A toy's gearbox sits between two side walls and is bolted to the left one. Its face stops 1.5 mm short of that wall, and this part fills the gap so that the bolts can be tightened without bending anything.

Measured from the output shaft's axis, two M3 bolts cross the gap 20 mm below and 8.75 mm to either side. A locating peg on the gearbox, 4 mm in diameter and 2 mm long, stands 11 mm below the axis and must still enter the wall. Keep clear of a hub of 7.2 mm diameter round the shaft.

The motor stalls at 50 mN m. A child may also push an arm with 5 N along the shaft's direction, 72 mm from the axis. Dry, indoors, 20,000 a year.

The gap sets the thickness, so this is a flat piece of 1.5 mm plywood, cut by laser. Loose washers would also fill the gap, but a child would have to hold them in line; one piece threaded on the peg and both bolts finds its own place.

The outline is the triangle between the three centres, widened by 3.8 mm all round. That leaves 2.2 mm of wood round the 3.2 mm bolt holes and about 1.5 mm round the 4.5 mm peg hole. The top edge lies 7.2 mm below the axis, 3.6 mm clear of the hub.

The peg passes through and still enters the wall by 0.5 mm. The sideways push tries to tip the gearbox, and the pad's edge is what it tips on. With only 3.8 mm from bolt to lower edge, the two bolts together pull up to 5 x 95.8 / 3.8 = 126 N. The edge is pressed about as hard and may dent.

The part in FreeCAD (millimetres):

```python
"""Motor pad."""

import FreeCAD as App
import Part
from FreeCAD import Vector

PLY = 3
SIDE_X = 12.5
PEG_HOLE_D = 4.5
BOX_T = 19
MOUNT_PITCH = 17.5
MOUNT_Z = -20
PEG_Z = -11
PAD_T = SIDE_X - (PLY + BOX_T) / 2  # the pad centres the gearbox; the same gap on the right takes the bolts' heads
PAD_R = 3.8  # round the peg and each bolt
BOLT_HOLE_D = 3.2

# Lies between the gearbox and the left side plate, on the peg and both bolts; the origin is on the shaft
bolts, peg = [Vector(side * MOUNT_PITCH / 2, MOUNT_Z, 0) for side in (-1, 1)], Vector(0, PEG_Z, 0)
profile = Part.Face(Part.makePolygon([*bolts, peg, bolts[0]])).makeOffset2D(PAD_R)
pad = profile.extrude(Vector(0, 0, PAD_T))
holes = [Part.makeCylinder(PEG_HOLE_D / 2, PAD_T, peg)]
holes += [Part.makeCylinder(BOLT_HOLE_D / 2, PAD_T, bolt) for bolt in bolts]
pad = pad.cut(holes)

result = pad
Part.show(result)
```
